- Job: covers one track of a stair-climbing work platform, closes a side bay and gives two tie-down points. 200 a year.
- Datum: x from the machine's middle, y from its centreline, z from the floor.
- Tub wall: y 210 to 220, top at z 506. End plates face the bay at x -684 and 734.
- Bay floor: z 410 to 413, reaching out to y 381.
- Track: outer edge y 395, top z 356. Stay inside that edge.
- Top covers rest at z 510, held by M6 screws at y 272, x -280, 290, 465 and 700.
- Straps near x -585 and 235: 4 kN each.
- A hand pump, 50 high, goes in from the side between x 387 and 500, lifted 11 off the bay floor. Its lever, at x 400, z 438, swings 25° each way.
- Pipe unions on the tub wall, x 545 and 585, z 450, are tightened from outside.
- Rain and grit.

The bay needs a roof and an outer wall, so one 4 mm S235 sheet, laser-cut and folded once, gives both. The roof starts at y 215, halfway over the tub wall, which leaves an edge to weld. The skirt's outer face is at y 385, 10 mm inside the track's edge, and it ends at z 410, level with the bay floor's underside.

The strap slots are 85 × 42 mm. Below each remains a strip 32 mm high. As a simple beam, 4 kN × 85 mm / 4 over 683 mm³ gives 124 MPa, which S235 bears.

One window serves pump, lever and unions. It is 56 mm high, from z 422 to 478, so the lifted pump passes with 2 mm below and 4 mm above. At its foot it runs from x 285 to 665, past the lever's swing and both unions.

Four 8.7 mm holes in the roof take clinch nuts for the cover screws, because the underside is hard to reach once the bay is closed.

The part in OpenSCAD (millimetres):

```openscad
// Far fender.

$fn = 96;
eps = 0.01;

BEND_R = 4;  // inside radius
FRONT_X = -690;
REAR_X = 740;
TOP_Z = 510;
TUB_Y = 220;  // the sides
WALL = 10;
CROSS_T = 6;  // the plates across them
BAY_X0 = FRONT_X + CROSS_T;
BAY_X1 = REAR_X - CROSS_T;
FENDER_Y = 385;
FENDER_T = 4;
BAND_Z = 410;
CLINCH_D = 8.7;
TIE_XS = [-585, 235];
TIE_Z = 463;
TIE_L = 85;
TIE_W = 42;
TOOL_WINDOW = [[285, 422], [665, 422], [665, 478], [345, 478]];
COVER_SCREW_Y = 272;
COVER_SCREW_XS = [-280, 290, 465, 700];

function arc(c, r, a0, a1, n = $fn / 4) =
    [for (i = [0:n]) let (a = a0 + (a1 - a0) * i / n) c + r * [cos(a), sin(a)]];

// A polygon with its corners rounded.
module outline(points, r) {
    offset(r) offset(delta = -r) polygon(points);
}

// Section of the bent sheet, y across and z up.
module folded() {
    y0 = TUB_Y - WALL / 2;
    outer_r = BEND_R + FENDER_T;
    bend = [FENDER_Y - outer_r, TOP_Z - outer_r];
    polygon(concat(
        [[y0, TOP_Z - FENDER_T], [y0, TOP_Z]],
        arc(bend, outer_r, 90, 0),
        [[FENDER_Y, BAND_Z], [FENDER_Y - FENDER_T, BAND_Z]],
        arc(bend, BEND_R, 0, 90)
    ));
}

module slot(l, w) {
    hull()
        for (s = [-1, 1])
            translate([s * (l - w) / 2, 0]) circle(d = w);
}

difference() {
    translate([BAY_X0, 0, 0])
        rotate([90, 0, 90])
            linear_extrude(BAY_X1 - BAY_X0) folded();

    translate([0, FENDER_Y + eps, 0])
        rotate([90, 0, 0])
            linear_extrude(FENDER_T + 2 * eps) {
                for (x = TIE_XS)
                    translate([x, TIE_Z]) slot(TIE_L, TIE_W);
                outline(TOOL_WINDOW, 8);
            }

    for (x = COVER_SCREW_XS)
        translate([x, COVER_SCREW_Y, TOP_Z - FENDER_T - eps])
            cylinder(d = CLINCH_D, h = FENDER_T + 2 * eps);
}
```
